- One sheet of a motor's rotor core, which carries the magnets' flux and passes 3.82 N m to the shaft. The flux stands still in it.
- The core is 50 mm long, in two equal packs; these sheets must hold together as packs before pressing. Each pack is 49 of them and, at its outer end, one sheet pierced where they have pegs, so that it ends flat.
- Shaft: knurled, 15.08 mm; keyway 3.06 wide, its floor 6.6 mm from the axis.
- Magnets: ten round each pack, inner radius 11.5 mm, each 32° wide, glued on. They need even spacing.
- The two packs' magnets must stand 3° apart, on one straight keyway.
- Nearly ten million sheets a year, so both packs should share one.

Steady flux causes hardly any iron loss, so thick, cheap sheet is enough: 0.5 mm M400-50A, stamped in a progressive die.

The sheet is a 23 mm disc with a 15 mm bore. Ten ribs, 0.6 wide and 0.4 high, stand between the magnets. The gaps there are 4° at 11.5 mm, or 0.8 mm, so each magnet has 0.1 mm beside its rib.

The bore's key, 3 wide and 0.8 high, lies 1.5° off a magnet's middle. Turning one pack over puts it 1.5° off the other way, which gives the 3° from a single sheet. If the knurl carried nothing, the key would take 3.82 / 0.007 = 546 N along the whole core, under 30 MPa.

Five half-sheared pegs, 1 mm across and 0.2 high, lock each sheet to the next in the die.

CAD program (build123d, mm):

```python
"""Rotor lamination."""

from build123d import *

INTERLOCK = (1, 0.2)  # diameter and height of the half-sheared pegs by which the die stacks the sheets
POLES = 10
ROTOR_SHEET = 0.5
ROTOR_CORE_D = 23
ROTOR_RIB = (0.6, 0.4)  # width and height of the ribs between the magnets
ROTOR_KEY = (3, 0.8)  # width and height of the key in the core's bore
ROTOR_PEG_R = 9.8
STAGGER = 3  # between the two rows: half a cogging period. The key lies half of it off a pole, and the front pack is turned over
CORE_SEAT_D = 15  # knurled


def all_round(points, count):
    """The points, repeated that many times about the axis."""
    return [tuple(Vector(p).rotate(Axis.Z, 360 * k / count))[:2] for k in range(count) for p in points]


def pegs(places, z):
    """Half-shears at those places: on top of a sheet they stand as pegs, and from below they leave pits."""
    d, high = INTERLOCK
    with BuildPart() as shears:
        with Locations(*[(x, y, z) for x, y in places]):
            Cylinder(d / 2, high, align=(Align.CENTER, Align.CENTER, Align.MIN))
    return shears.part


def rotor_pegs():
    return all_round([(ROTOR_PEG_R, 0)], POLES // 2)


def rotor_outline():
    """A sheet of the rotor's core: ribs between the magnets, and a key in its bore."""
    (wide, high), (key_w, key_h) = ROTOR_RIB, ROTOR_KEY
    with BuildSketch() as outline:
        Circle(ROTOR_CORE_D / 2)
        with PolarLocations(ROTOR_CORE_D / 2, POLES, 180 / POLES):
            Rectangle(2 * high, wide)
        Circle(CORE_SEAT_D / 2, mode=Mode.SUBTRACT)
        with PolarLocations(CORE_SEAT_D / 2, 1, STAGGER / 2):
            RectangleRounded(2 * key_h, key_w, ROTOR_SHEET / 2)
    return outline.sketch


with BuildPart() as lamination:
    extrude(rotor_outline(), amount=ROTOR_SHEET)
    add(pegs(rotor_pegs(), ROTOR_SHEET))
    add(pegs(rotor_pegs(), 0), mode=Mode.SUBTRACT)

result = lamination.part
```
